This part joins the electronics backpack and the rear pelvic pad of a hip exoskeleton to its cross tube, and cools a braking resistor. Five are needed a year, for indoor use.

Datum: the middle of the tube's front face, y to the wearer's left, z up. The tube is 19 mm high.

- Tube: two M5 bolts at y ±48, z 0.
- Backpack plate, against the front: four M4 screws at y ±24 and ±56, z 39.5. An 8 mm standoff runs rearward from that plate at y 0, z 39.5 and must not touch.
- Rear pad: an M10 cap screw at y 0, z 18.5, tightened to 20 kN. Its 16 mm head is behind, an 18 mm sleeve in front.
- Resistor, 38 × 25 mm, behind: M4 screws at y −46.1 and −15.9, z 25. It can take 50 W while a hip brakes.
- Thermal cut-out, behind: M3 screw at y −31, z 42.

Every neighbour lies against one of two parallel faces, so a flat plate does the whole job. It is laser-cut from 6 mm aluminium 6061-T6, then drilled and tapped. Aluminium also spreads the resistor's heat.

The plate is 128 mm wide and runs from z −9 to 46.5, which covers all but 0.5 mm of the tube's height and takes in all the screws. The M10 screw governs the material. Its head bears on a ring of 16 mm outside and 10.5 inside, 114 mm², so 20 kN is 175 MPa. Soft plastic or a printed part would creep under that.

The backpack, resistor and cut-out screws go into threads in the plate, so they need no nuts. A 12 mm notch in the top edge passes the standoff with 2 mm all round. It ends at z 33.5, clear of the sleeve's edge at 27.5. The tube bolts have one pair of 5.5 mm holes. A second pair 11 mm higher would be of no use: bolted there, the plate would sit 11 mm lower, and the M10 screw's head would run 10 mm into the tube and the resistor 8 mm.

The model, in OpenSCAD:

```openscad
// Back bracket. x is to the wearer's left, y up and z forward. The tube's front face is at z = 0 and its middle at y = -91.5.

$fn = 96;

CLEAR_5 = 5.5;
CLEAR_10 = 10.5;
CROSS_H = 210.5;
REAR_PAD_H = 229;
PAD_LUG_R = 4;
PACK_H = 302;
BRACKET_W = 128;
BRACKET_T = 6;
BRACKET_ENDS = [201.5, 257];
BRACKET_BOLT_Y = 48;
BRACKET_HOLES = [for (s = [-1, 1]) [s * BRACKET_BOLT_Y, CROSS_H - PACK_H]];
PACK_Z = 52;
BACK_SCREWS = [for (y = [-56, -24, 24, 56]) [y, -PACK_Z]];
STANDOFF_D = 8;
RESISTOR_AT = [-31, 235.5 - PACK_H];
RESISTOR_PITCH = 30.2;
RESISTOR_HOLES = [for (s = [-1, 1]) RESISTOR_AT + [s * RESISTOR_PITCH / 2, 0]];
CUT_OUT_AT = [-31, 252.5 - PACK_H];

low = BRACKET_ENDS[0] - PACK_H;
high = BRACKET_ENDS[1] - PACK_H;

module rounded_rectangle(size, r) {
    offset(r) offset(delta = -r) square(size, center = true);
}

module holes(places, d) {
    for (p = places) translate(p) circle(d = d);
}

linear_extrude(BRACKET_T)
    difference() {
        translate([0, (low + high) / 2])
            rounded_rectangle([BRACKET_W, high - low], PAD_LUG_R);
        hull()
            for (s = [-1, 1])
                translate([0, high + s * (high + PACK_Z)])
                    circle(d = STANDOFF_D + 4);
        holes(BRACKET_HOLES, CLEAR_5);
        holes([[0, REAR_PAD_H - PACK_H]], CLEAR_10);
        holes(concat(BACK_SCREWS, RESISTOR_HOLES), 4);
        holes([CUT_OUT_AT], 3);
    }
```
